A robot's torso is a box of decks closed by walls. This is the wall on its left and right flank; both sides should use the same part, four a year.

Heights are above the floor, widths from the flank's centre line. The flank is flat and 100 mm wide. Two decks offer M4 threads at heights 1012 and 1241.5, at -32, 0 and 32 mm. The wall may run from 1002 to 1260; the waist trim below it reaches up to 1001.7.

It also carries equipment on its inside. A 60 mm fan has its centre at 1180 and screws 25 mm from it each way; it must breathe through the wall, and fingers must stay out. Below it sits a contactor on one side and a power converter on the other, up to 260 g, both on M4 threads at ±25 mm, height 1075.

When the waist drive peaks at 145 N m, about 200 N of shear runs through this wall.

Nothing here needs a bend, so the part is a flat blank cut from 3 mm 5052-H32 sheet, with its edges rounded in a vibrating trough. Even across the outermost slots and the fan's screw holes, where 52 mm of width is left, 200 N of shear is only 1.3 MPa. The thickness serves stiffness under the fan and the equipment, not strength.

The blank is 99 x 254 mm, which leaves 0.5 mm on each side of the flat flank. All twelve screw holes are 4.5 mm, for M4 with some play. The pattern is symmetrical about the centre line, so the same plate fits both flanks and takes either the contactor or the converter.

The fan breathes through seven slots, 4 mm wide and 38 mm long, at 8 mm pitch. A finger can't pass 4 mm. Together they open about 1,040 mm², and they end clear of the fan's screws.

The part in CadQuery (millimetres):

```python
"""Side plate. Flat: x runs along the flank from its centre line, y is the height above the floor, and z = 0 is the inner face. A fan and a power part are screwed to its inside"""

import cadquery as cq

CLEAR = {2: 2.4, 2.5: 2.9, 3: 3.4, 4: 4.5, 5: 5.5, 6: 6.6, 8: 9}  # ISO 273 medium holes
FRONT = 93
FLAT_HALF = 66
SIDE = 109
CHEST_BOTTOM = 1002
ROWS = (1012, 1241.5)  # the screws that hold the plates to the two lower decks
SIDE_SCREWS = (-32, 0, 32)
FAN_Z = 1180

SIDE_HALF = FRONT - (SIDE - FLAT_HALF)
FAN_SCREWS = [(x, FAN_Z + z) for x in (-25, 25) for z in (-25, 25)]
GEAR_SCREWS = [(-25, 1075), (25, 1075)]

plate = (
    cq.Workplane("XY", origin=(0, CHEST_BOTTOM, 0))
    .box(2 * SIDE_HALF - 1, 1256 - CHEST_BOTTOM, 3, centered=(True, False, False))
    .edges("|Z")
    .fillet(2)
)
screws = (
    cq.Workplane("XY")
    .pushPoints([(y, z) for y in SIDE_SCREWS for z in ROWS] + FAN_SCREWS + GEAR_SCREWS)
    .circle(CLEAR[4] / 2)
    .extrude(3)
)
slots = (
    cq.Workplane("XY")
    .pushPoints([(0, FAN_Z + 8 * k) for k in range(-3, 4)])
    .slot2D(2 * 17 + 4, 4)
    .extrude(3)
)

result = plate.cut(screws).cut(slots)
```
